- Insulating base for three rows of plug-in breakers on each side; seven in line, pitch 76.2 mm, joined with overlap.
- Datum: x, y from its middle; heights from the box's back.
- Breakers: pitch 25.4, base at 18.5, hooked under a lip at 29, 76 from the middle. Contact blades 22 x 3 at x = 0, y = -25.4, 0, 25.4.
- Rear bar, 66 x 3, top at 4, sends up the middle blade.
- Rear insulator, 1 thick, 218 wide, lies on the box's back and is welded to the module; its 12.2 holes at (±77, -12.7) take the screw bosses.
- Front bars, 3 thick, underside at 9, x = ±34.5 to ±66.7; 5.5 holes at (-42, 4), (42, -4).
- Insulating lid, 60 x 44 x 2, is welded on the cell walls at 16.5 and roofs the front bars' fingers beside the middle blade, which passes its 25 x 7 slot.
- Neutral bars, 14 x 18, underside at 9, x = ±93; wire holes start 3.25 up.
- Cover rests at height 79, at (±111, 12.7).
- Earthed screws, 6.35 shoulder, 9.5 head, top at 14.1, at (±77, -12.7); 12.7 mm from live metal.
- 150 N to pull off a three-pole breaker.
- 70,000 a year.

At 70,000 a year and with this many hooks, the module is injection moulded in flame-retardant polycarbonate. The deck is 2.5 mm thick, and most walls have 0.6 degrees of draft.

The breaker lips and the snap arms for the neutral bars have undersides. Windows in the deck let plain cores reach them, so the tool needs no slides.

A tongue with a 27 mm lap runs under the next module and is welded there. The middle blade stands in a closed cell; the cells beside it open left and right for the front bars' fingers.

A rail that ends at height 18.5 carries the breakers' heels. It also stands between front bar and earthed screw, where the path over it is more than 13 mm. Pegs of 4.5 mm pass through the front bars and are staked to 8.5 mm heads.

A kerb ends 3 mm above the deck, just under the wire holes. Cross-shaped posts carry the cover.

The model, in CadQuery:

```python
"""Pan module. Three rows: phase A's cell opens to the left, B's is closed, C's opens to the right."""

from math import radians, tan
import cadquery as cq

T = 1.5
FRONT_T = T
FACE = -82
PITCH = 25.4
BAY = -FACE - FRONT_T - T
BRANCH_DEPTH = 60.3  # base to shoulder of a 1 in plug-in breaker
SEAT = BAY - BRANCH_DEPTH - 0.2  # the branch breakers stand at this height, and the dead front holds them down
SHEET_T = 1
BAR_T = 3
WALL = 2.5
TONGUE = SHEET_T + BAR_T
DECK = TONGUE + 2 * WALL
BAR_TOP = DECK + BAR_T
MODULE = 3 * PITCH
STAB_W = 22
STAKE_X = 42
STAKE_Y = 4
STAKE_D = 4.5
STAKE_HEAD = 8.5
STAKE_HEAD_H = 1.6
NEUTRAL_X = 93
NEUTRAL_W = 14
NEUTRAL_H = 18
NEUTRAL_TOP = DECK + NEUTRAL_H
DRAFT, ROOT, JOINT, LAP = 0.6, 0.6, 0.2, 27
PAN_W = 208
THIN = 2
CHIMNEY, CELL_X, CELL_TOP, RAIL_X = (25, 7), 13, SEAT - THIN, 69.5
BARRIER_X = 20.5
RETAINER_X, RETAINER_TOP, RETAINER_LIP = 76.5, SEAT + 13, 3
CHANNEL = (NEUTRAL_W + WALL) / 2 + JOINT  # walls on both sides of a neutral bar take the wires' pull and the screws' torque
GUARD_X, GUARD_TOP = NEUTRAL_X - CHANNEL, 25
RIBS_X = (35, 82, 102.5)
INSULATOR_W = 218  # beside the bus the rear insulator stands out past the pan, and keeps the neutral bars' spacing from the box
PAN_HOLE = 7.6
PAN_BOSS = 12
MODULE_HOLES = [(x, -PITCH / 2) for x in (-77, 77)]
POST_X = 111
POST_ARM = (12, 3.5)
EAR = 16


def block(x, y, w, l, start, end, draft=DRAFT):
    """A moulded wall or opening that narrows from its start to its end."""
    return cq.Workplane("XY", origin=(x, y, start)).rect(w, l).extrude(end - start, taper=draft)


def boss(x, y, d, start, end):
    height = abs(end - start)
    cone = cq.Solid.makeCone(
        d / 2,
        d / 2 - height * tan(radians(1)),
        height,
        cq.Vector(x, y, start),
        cq.Vector(0, 0, 1 if end > start else -1),
    )
    return cq.Workplane(obj=cone)


def slab(xs, ys, zs):
    size = [abs(b - a) for a, b in (xs, ys, zs)]
    return cq.Workplane("XY").box(*size).translate(tuple(sum(span) / 2 for span in (xs, ys, zs)))


def tongue(edge):
    """The lap that runs under the next lower section of the pan and lies on the rear bar."""
    return slab((-PAN_W / 2, PAN_W / 2), (edge - LAP, edge + WALL + JOINT), (TONGUE, TONGUE + WALL))


def round_roots(part):
    """Fillets where the walls stand on the deck."""
    deck = part.faces("|Z").filter(lambda face: abs(face.Center().z - DECK) < 0.01)
    roots = [edge for face in deck.vals() for wire in face.innerWires() for edge in wire.Edges()]
    return part.newObject(roots).fillet(ROOT)


def screw_boss(part, x, y, top=DECK, d=PAN_BOSS):
    """It stands on the box's back and locates the rear insulator; its hole widens both ways from the deck's underside."""
    part = part.union(boss(x, y, d, DECK - WALL, 0))
    for end in (0, top):
        part = part.cut(boss(x, y, PAN_HOLE + 2 * abs(end - DECK + WALL) * tan(radians(1)), end, DECK - WALL))
    return part


def post(part, x, y):
    """A cross that stands on the box's back and carries the dead front."""
    for span in ((DECK, BAY), (DECK - WALL, 0)):
        for arm in (POST_ARM, POST_ARM[::-1]):
            part = part.union(block(x, y, *arm, *span))
    return part


def under_ribs(part, start, end):
    for x in RIBS_X:
        for s in (-1, 1):
            part = part.union(block(s * x, (start + end) / 2, 2, end - start, DECK - WALL, SHEET_T))
    return part


def pan_windows(part):
    """Openings under the retainers' lips, between the neutral bar's snap arms, and for the rear stab and its bend."""
    part = part.cut(block(0, 0, STAB_W + 4, 3 * BAR_T, DECK - WALL, DECK + 0.1, 25))
    for s in (-1, 1):
        for y in (-PITCH, 0, PITCH):
            part = part.cut(block(s * (RETAINER_X - 2.2), y, 4.6, 13, DECK - WALL, RETAINER_TOP - WALL))
        part = part.cut(block(s * NEUTRAL_X, PITCH / 2, NEUTRAL_W + 0.8, 11, DECK - WALL, NEUTRAL_TOP + 0.1))
    return part


staked = True

half = (MODULE - JOINT) / 2
end = half - WALL / 2 - 1

pan = slab((-PAN_W / 2, PAN_W / 2), (-half, half), (DECK - WALL, DECK))
pan = pan.union(tongue(-MODULE / 2))
pan = under_ribs(pan, -half - LAP + 1, half - LAP - 1)
for s in (-1, 1):
    pan = pan.union(
        slab((s * PAN_W / 2, s * (POST_X + EAR / 2)), ((PITCH - EAR) / 2, (PITCH + EAR) / 2), (DECK - WALL, DECK))
    )
    pan = post(pan, s * POST_X, PITCH / 2)
    # its foot steps over the rear insulator's edge
    pan = pan.cut(slab((s * PAN_W / 2, s * (INSULATOR_W / 2 + 1)), (0, PITCH), (0, SHEET_T)))
    pan = pan.union(block(0, s * end, 2 * BARRIER_X, THIN, DECK, CELL_TOP))
    pan = pan.union(block(s * RAIL_X, 0, WALL, 2 * end + WALL, DECK, SEAT))  # the branch breakers' heels sit on it
pan = round_roots(pan)

pan = pan.union(
    cq.Workplane("XY", origin=(0, 0, DECK))
    .slot2D(*(size + 2 * THIN for size in CHIMNEY))
    .extrude(CELL_TOP - DECK, taper=DRAFT)
)
for s in (-1, 1):
    pan = pan.union(block(s * CELL_X, s * (end + 1) / 2, THIN, end - 1, DECK, CELL_TOP))
pan = pan.cut(
    cq.Workplane("XY", origin=(0, 0, CELL_TOP))
    .slot2D(*CHIMNEY)
    .extrude(-(CELL_TOP - DECK - 0.1), taper=DRAFT)
)

for s in (-1, 1):
    for y in (-PITCH, 0, PITCH):
        pan = pan.union(block(s * RETAINER_X, y, 2 * RETAINER_LIP + 0.6, 12, DECK, RETAINER_TOP))
        for rib in (-3, 3):
            pan = pan.union(block(s * (GUARD_X - 3), y + rib, 7, WALL, DECK, RETAINER_TOP - WALL - 1))
    # between the earthed screw and the neutral
    pan = pan.union(block(s * GUARD_X, -PITCH / 2, WALL, PITCH - 4, DECK, GUARD_TOP))
    # kerb under the wire holes
    pan = pan.union(block(s * (NEUTRAL_X + CHANNEL), -PITCH / 2, WALL, PITCH, DECK, DECK + 3))
    pan = pan.union(block(s * NEUTRAL_X, PITCH / 2, NEUTRAL_W + 5, 10, DECK, NEUTRAL_TOP + 3))
    pan = pan.cut(block(s * NEUTRAL_X, PITCH / 2, NEUTRAL_W + 1.5, 16, NEUTRAL_TOP + 3, NEUTRAL_TOP + 0.6, 36))
    pan = pan.cut(block(s * NEUTRAL_X, PITCH / 2, NEUTRAL_W - 1.8, 16, NEUTRAL_TOP + 3, NEUTRAL_TOP))
    # a heat-staked peg holds the bar down
    head = STAKE_HEAD if staked else STAKE_D
    pan = pan.union(
        boss(s * STAKE_X, -s * STAKE_Y, STAKE_D, DECK, BAR_TOP + STAKE_HEAD_H * (STAKE_HEAD / head) ** 2)
    )
    if staked:
        pan = pan.union(boss(s * STAKE_X, -s * STAKE_Y, head, BAR_TOP, BAR_TOP + STAKE_HEAD_H))

for at in MODULE_HOLES:
    pan = screw_boss(pan, *at)
pan = pan_windows(pan)

result = pan
```
